Liquid that runs down the front of a spin coater must not enter the cabinet by the gap round its control fascia. This part seals that gap.

- Datum: the fascia's centre, in the plane of its back.
- Fascia: aluminium, 310 x 174 x 3 mm, corner radius 6. Round its back runs a rebate 4 mm wide and 1 mm deep, open to the edge.
- Seat: flat painted steel. The fascia bears on it metal to metal inside the rebate.
- Front panel: its window stands 0.6 mm outside the fascia all round.
- Four M3 screws at (±148, ±80) are all that draws the fascia down, and it must not bow between them. Their nuts sit in 4.2 mm holes in the seat, and must stay on the dry side.
- The seal stays in place when the fascia is taken off for service.
- It meets photoresist, PGMEA, isopropanol and ethanol at 15 to 35 °C.
- 150 a year; no tooling.

Only four screws press on nearly a metre of seal, so it has to be very soft. I choose closed-cell EPDM sponge that needs about 12 kPa at 30% squeeze. The ring's 3,800 mm² then takes 3,800 × 0.012 = 46 N, or 11 N a screw. EPDM also suits the alcohols and PGMEA, which swells nitrile.

- **Thickness:** 1.5 mm in a rebate of 1 mm is squeezed by a third. The fascia seats on metal, so the screws cannot crush it further.
- **Outline:** 311.2 x 175.2 mm outside, up to the window's edge, so that it forms the floor of the 0.6 mm gap.
- **Width:** 4 mm, where rebate and gap give 4.6; the rest is room to spread. The inner edge clears the nut holes by 1.5 mm.
- **Making:** laser-cut in one piece, so no joint can leak and no die is needed. Its adhesive back holds it on the seat.

The model, in OpenSCAD:

```openscad
// Fascia gasket. The floor of the gap round the fascia: what runs down the front stays outside

$fn = 96;

FASCIA_SIZE = [310, 174];
FASCIA_R = 6;
FASCIA_GAP = 0.6;
FASCIA_GASKET_W = 4;
FASCIA_GASKET_T = 1.5;

eps = 0.01;

// A rectangle with round corners.
module rounded(size, radius) {
    offset(r = radius)
        square([size[0] - 2 * radius, size[1] - 2 * radius], center = true);
}

module fascia_plan(inset = 0) {
    rounded([for (size = FASCIA_SIZE) size - 2 * inset], FASCIA_R - inset);
}

difference() {
    linear_extrude(FASCIA_GASKET_T)
        fascia_plan(-FASCIA_GAP);
    translate([0, 0, -eps])
        linear_extrude(FASCIA_GASKET_T + 2 * eps)
            fascia_plan(FASCIA_GASKET_W - FASCIA_GAP);
}
```
